Under the drone's belly we need one piece that houses the video module and carries the tilting camera pod from below.

Axes: x from the centreline, y forward from midway between front and rear hinges, z from the ground.

- Above: the frame's rim at z 17.3. Frame bosses at (±12, 37) bear on a floor whose underside is z 11.6; your fixing there goes through that floor. It is the battery bay's floor, part of the bottom shell, 31.4 mm wide, and it enters through your rear wall. Behind y -5 the belly is the bottom shell's. The bottom shell has 3.4 mm bosses at (±11.5, 0), ending at z 8.5.
- Video module: board 18 x 29 mm, underside at z 8.6, centred at y 18.5. It runs warm, at 0.9 W. Its downward camera, at y 9, reaches z 6.2.
- Pod: 24.4 mm wide, on 6 mm trunnions at y 65.5, z 19.4, ending at x 16.9 right and 16.1 left. A 6 x 1 mm rubber ring at x -14.6, squeezed by a fifth, makes the tilt stiff. A 6.9 mm rim on the last 0.9 mm of that trunnion keeps it on. The camera's lead comes out through the hollow left trunnion and goes to the video module. A lug on the right trunnion, 3.2 mm high and ending 5.2 mm behind the axis, must be stopped when the camera is level.
- A yoke closes the bearings from above, at z 19.4.

A nose-first landing can put the craft's 1.5 N on the pod. 100,000 a year.

The module wants a tub and the pod wants two bearings about 30 mm ahead of it. I make both in one ABS injection moulding, so the pod's position depends on no extra joint. Walls are 1.1 mm. Left solid, the drums' outer ends would be 2.1 mm thick and sink where they show, so the bearings' bores run on 1 mm into them and leave 1.1 mm. The ring's collar and the wall behind it make 2.6 mm, so measure the ring's seat on the first mouldings.

Its rim is stepped: z 17.3 under the frame, and z 19.4, the tilt axis, at the bearings. Splitting the bearings on the axis lets the pod drop in and lets the mould open without slides. Each half bearing is a drum of 8.6 mm radius with a 6.2 mm bore, held by a hollow strut 4.4 mm wide; the left strut also takes the camera's lead. The left drum has a 7.6 mm seat, which squeezes the 1 mm ring to 0.8 mm for friction. A block in the right one stops the lug at level.

Posts at the four fixing points take screws from below, and the rear pair fits over the bottom shell's bosses. Small spigots on the drums locate the yoke. The module rests on four ledges with upstands. A 6 mm window serves its camera, and five slots let out its heat.

CAD program (build123d, mm):

```python
"""Camera cradle."""

import math
from functools import cache
from build123d import *

WALL = 1.1
DRAFT = 1
PLAY = 0.15
FAR = 90  # beyond every piece
PILOT_D, PILOT_DEEP, CLEAR_D = 1.1, 4.5, 1.6
BOSS_D, POST_D, HEAD_ROOM = 3.4, 5.2, 3.1
NEST, NEST_PLAY, LEAD_IN = 0.8, 0.1, 0.3  # a boss that stands in its post locates two mouldings
BELLY = 6
LOW_SEAM = 17.3
SEAM = 29.5
BAY_FLOOR = 12.7
CHEEK_Y = 13
BELLY_Y = -5
TAIL_Y = -44.3
WAIST_PLAN = [(13.6, TAIL_Y, 0), (17.7, -33.5, 0), (19.8, CHEEK_Y, 0), (19.2, 38, 0), (16, 45, 0)]
WAIST_LEAN = 5
BELLY_LEAN = 11
BELLY_SCREWS, CRADLE_SCREWS, CRADLE_SEAT = [(-12, 37), (12, 37)], [(-11.5, 0), (11.5, 0)], 8.5
CRADLE_TABS = [(8, 17.4), (31, 17.2)]  # y and x of the tabs that stand inside the frame's rim
TILT_Y = 65.5
TILT_Z = 19.4
DRUM_IN, DRUM_R, DRUM_SCREW, YOKE_Y = 12.7, 8.6, (15.3, 6.1), 45.2
DRUM = [(16.8, DRUM_R), (19.8, 5.4), (19.9, 4.4), (20.9, 4.2)]
STRUT_W = 4.4
STRUT_LOW = 12.5
TRUNNION_D = 6
RING_SEAT = 7.6
RING_X = 14.6
RIM_END = 16.1
LUG = (2.4, 3.2)
VIDEO_W = 18
VIDEO_Y = 18.5
VIDEO_Z = 8.6
FLOW_Y = 9


def tan(degrees):
    return math.tan(math.radians(degrees))


def both_sides(half):
    """The whole outline of a plan that is given by its right half."""
    return half + [(-x, y, r) for x, y, r in reversed(half) if x]


def outline(corners, inset=0, z=0):
    """A closed wire through corners (x, y, radius) that run anticlockwise, moved in by inset."""
    turns = []
    for k, (x, y, *radius) in enumerate(corners):
        here = Vector(x, y, z)
        into = (here - Vector(*corners[k - 1][:2], z)).normalized()
        out = (Vector(*corners[(k + 1) % len(corners)][:2], z) - here).normalized()
        bend = math.atan2(into.cross(out).Z, into.dot(out))
        inward = Vector(-into.Y - out.Y, into.X + out.X).normalized()
        here += inward * (inset / math.cos(bend / 2))
        if radius and radius[0]:
            r = max(radius[0] - math.copysign(1, bend) * inset, 0.2)
            leg, sag = r * math.tan(abs(bend) / 2), math.copysign(r / math.cos(bend / 2) - r, bend)
            turns.append([here - into * leg, here + inward * sag, here + out * leg])
        else:
            turns.append([here])
    edges = []
    for turn, following in zip(turns, turns[1:] + turns[:1]):
        if len(turn) == 3:
            edges.append(Edge.make_three_point_arc(*turn))
        edges.append(Edge.make_line(turn[-1], following[0]))
    return Wire(edges)


def prism(corners, z0, z1, draft=DRAFT, inset=0):
    """An outline at z0, drawn to z1 and narrowing on the way by draft."""
    return Solid.make_loft([outline(corners, inset, z0), outline(corners, inset + abs(z1 - z0) * tan(draft), z1)], ruled=True)


def slab(x0, x1, y0, y1, z0, z1, draft=DRAFT, r=0):
    """A rectangular prism."""
    (x0, x1), (y0, y1) = sorted((x0, x1)), sorted((y0, y1))
    return prism([(x0, y0, r), (x1, y0, r), (x1, y1, r), (x0, y1, r)], z0, z1, draft)


def peg(x, y, z0, z1, d, draft=0):
    """A round pin of diameter d at z0 that narrows toward z1 by draft."""
    plane, length = Plane((x, y, z0), x_dir=(1, 0, 0), z_dir=(0, 0, z1 - z0)), abs(z1 - z0)
    return Solid.make_cone(d / 2, d / 2 - length * tan(draft), length, plane) if draft else Solid.make_cylinder(d / 2, length, plane)


def across_x(profile, x0=-FAR, x1=FAR):
    """A side view of (y, z) points, drawn along x."""
    return Solid.extrude(Face(Wire.make_polygon([(x0, y, z) for y, z in profile])), (x1 - x0, 0, 0))


def pair(shape):
    return [shape, shape.mirror(Plane.YZ)]


def boss(x, y, tip, root):
    return peg(x, y, tip, root, BOSS_D, -0.8)


def pilot(x, y, tip, root, deep=PILOT_DEEP):
    """The hole in a boss, with its lead-in."""
    way = math.copysign(1, root - tip)
    return peg(x, y, tip, tip + way * deep, PILOT_D) + peg(x, y, tip, tip + way * 0.3, PILOT_D + 0.4, 35)


def post(x, y, tip, root):
    return peg(x, y, tip, root, POST_D, -0.6)


def screw_well(x, y, tip, outside):
    """The counterbore and clearance hole through a post."""
    way = math.copysign(1, outside - tip)
    return peg(x, y, tip + way * WALL, outside, HEAD_ROOM, -0.6) + peg(x, y, tip - way * 0.1, tip + way * 1.5, CLEAR_D)


def nest(x, y, tip, mouth):
    """The room in a post for the tip of a boss, with its lead-in."""
    way, d = math.copysign(1, mouth - tip), BOSS_D + NEST_PLAY
    return peg(x, y, tip, mouth, d) + peg(x, y, mouth - way * LEAD_IN, mouth, d, -35)


def behind(y, z, lean):
    """All that lies behind a plane through (y, z) which leans forward going up."""
    return across_x([(y - (z + 5) * tan(lean), -5), (y + (60 - z) * tan(lean), 60), (-FAR, 60), (-FAR, -5)])


HULL_INSET = (SEAM - LOW_SEAM) * tan(WAIST_LEAN)


def belly(z0, inset=0):
    """The waist below the lower seam, down to z0."""
    return prism(both_sides(WAIST_PLAN), LOW_SEAM, z0, BELLY_LEAN, HULL_INSET + inset)


TILT_AXIS = Axis((0, TILT_Y, TILT_Z), (1, 0, 0))


def turned(profile):
    """A solid of (x, radius) points about the tilt axis."""
    return Solid.revolve(Face(Wire.make_polygon([(x, TILT_Y + r, TILT_Z) for x, r in profile])), 360, TILT_AXIS)


def drum(wall):
    """The right drum, or the room inside a wall of that thickness."""
    if not wall:
        return turned([(DRUM_IN, 0), (DRUM_IN + 0.15, DRUM_R - 0.4), (DRUM_IN + 0.55, DRUM_R), *DRUM, (DRUM[-1][0] + 0.1, 0)])
    return turned([(DRUM_IN + wall, 0), (DRUM_IN + wall + 0.15, DRUM_R - wall), (DRUM[0][0] - wall * 0.4, DRUM_R - wall), (DRUM[1][0] - wall, DRUM[1][1] - wall * 0.45), (DRUM[1][0] - wall + 0.15, 0)])


def strut(z, wall):
    """The channel that carries the right drum, from the split to z."""
    return slab(DRUM_IN + 0.2 + wall, DRUM_IN + 0.2 + STRUT_W - wall, (YOKE_Y + wall) if z > TILT_Z else 34, TILT_Y - 5, TILT_Z, z - math.copysign(wall, z - TILT_Z), 1.5)


def drum_bores():
    """Bearings of both trunnions, and the seat of the friction ring on the left."""
    end = DRUM[-1][0] - WALL  # the bore runs on into the drum's outer end, which would sink if it were solid
    bearing = turned([(DRUM_IN - 1, 0), (DRUM_IN - 1, TRUNNION_D / 2 + 0.1), (end, TRUNNION_D / 2 + 0.1), (end + 0.1, 0)])
    seat = turned([(-RING_X + 0.7, 0), (-RING_X + 0.65, RING_SEAT / 2), (-RIM_END - 0.6, RING_SEAT / 2), (-RIM_END - 0.6, 0)])
    return [*pair(bearing), seat]


def drum_fittings(way):
    """What stands inside the drums' halves: screw bosses, the ring's collar and a tilt stop."""
    x, y, z = DRUM_SCREW[0], TILT_Y + DRUM_SCREW[1], TILT_Z + way * 9
    collar = slab(-DRUM_IN - 0.5, -RING_X - 0.7, TILT_Y - 4.9, TILT_Y + 4.9, TILT_Z, z, -DRAFT)
    if way > 0:
        return [*pair(post(x, y, TILT_Z, z)), collar, slab(13.5, 20, TILT_Y + LUG[1] / 2, TILT_Y + 3.9, TILT_Z + 3, z, -0.6)]
    return [*pair(boss(x, y, TILT_Z, z)), collar, slab(13.5, 20, TILT_Y - 5.2, TILT_Y - 3.6, TILT_Z - LUG[1] / 2, z, -0.6)]


def over_cradle():
    """All that lies over the cradle's stepped rim."""
    return across_x([(-FAR, LOW_SEAM), (YOKE_Y - 0.3, LOW_SEAM), (YOKE_Y, TILT_Z), (130, TILT_Z), (130, FAR), (-FAR, FAR)])


def cradle_body(wall):
    with BuildPart() as body:
        add(belly(BELLY + wall, wall))
        add(behind(BELLY_Y + PLAY + wall, BAY_FLOOR, -DRAFT), mode=Mode.SUBTRACT)
        add(pair(strut(STRUT_LOW, wall)) + pair(drum(wall)))
    return body.part


def cradle_gap():
    """The floor of the battery bay passes through the cradle's rear wall here."""
    return slab(-15.85, 15.85, BELLY_Y - 2, BELLY_Y + 3, BAY_FLOOR - WALL - PLAY, LOW_SEAM + 1, -DRAFT)


@cache
def make_camera_cradle():
    floor, x0 = BELLY + WALL, VIDEO_W / 2
    with BuildPart() as cradle:
        add(cradle_body(0))
        add(cradle_body(WALL) - drum_fittings(-1), mode=Mode.SUBTRACT)
        add([over_cradle(), *drum_bores()], mode=Mode.SUBTRACT)
        add(cradle_gap(), mode=Mode.SUBTRACT)
        add([post(x, y, BAY_FLOOR - WALL, BELLY + 0.5) for x, y in BELLY_SCREWS] + [peg(x, y, CRADLE_SEAT + NEST, BELLY + 0.5, POST_D + 0.4, -0.6) for x, y in CRADLE_SCREWS])
        add([nest(x, y, CRADLE_SEAT, CRADLE_SEAT + NEST) for x, y in CRADLE_SCREWS], mode=Mode.SUBTRACT)
        add(pair(peg(DRUM_SCREW[0], TILT_Y + DRUM_SCREW[1], TILT_Z, TILT_Z + NEST, BOSS_D)))  # they locate the yoke
        for y, x in CRADLE_TABS:
            add(pair(slab(x - 1.1, x + 0.5, y - 1.5, y + 1.5, LOW_SEAM, 10, -0.55) & belly(BELLY, WALL / 2)) + pair(slab(x - 1.1, x, y - 1.5, y + 1.5, LOW_SEAM, LOW_SEAM + 1.5, 8)))
        for y in (VIDEO_Y - 11, VIDEO_Y + 11):  # ledges for the video module
            add(pair(slab(x0 - 1.5, x0 + 1.3, y - 1.5, y + 1.5, floor - 0.5, VIDEO_Z) + slab(x0 + PLAY, x0 + 1.25, y - 1.4, y + 1.4, VIDEO_Z, VIDEO_Z + 1.5, 3)))
        add([screw_well(x, y, BAY_FLOOR - WALL, BELLY) for x, y in BELLY_SCREWS] + [screw_well(x, y, CRADLE_SEAT, BELLY) for x, y in CRADLE_SCREWS], mode=Mode.SUBTRACT)
        add(pair(pilot(DRUM_SCREW[0], TILT_Y + DRUM_SCREW[1], TILT_Z + NEST, 0)), mode=Mode.SUBTRACT)
        with BuildSketch(Plane.XY.offset(BELLY)):  # window of the downward camera and vents
            with Locations((0, FLOW_Y)):
                Circle(3)
            with Locations((0, VIDEO_Y + 6)), GridLocations(1, 3.2, 1, 5):
                SlotOverall(13, 1.4)
        extrude(amount=WALL, mode=Mode.SUBTRACT)
    return cradle.part


result = make_camera_cradle()
```
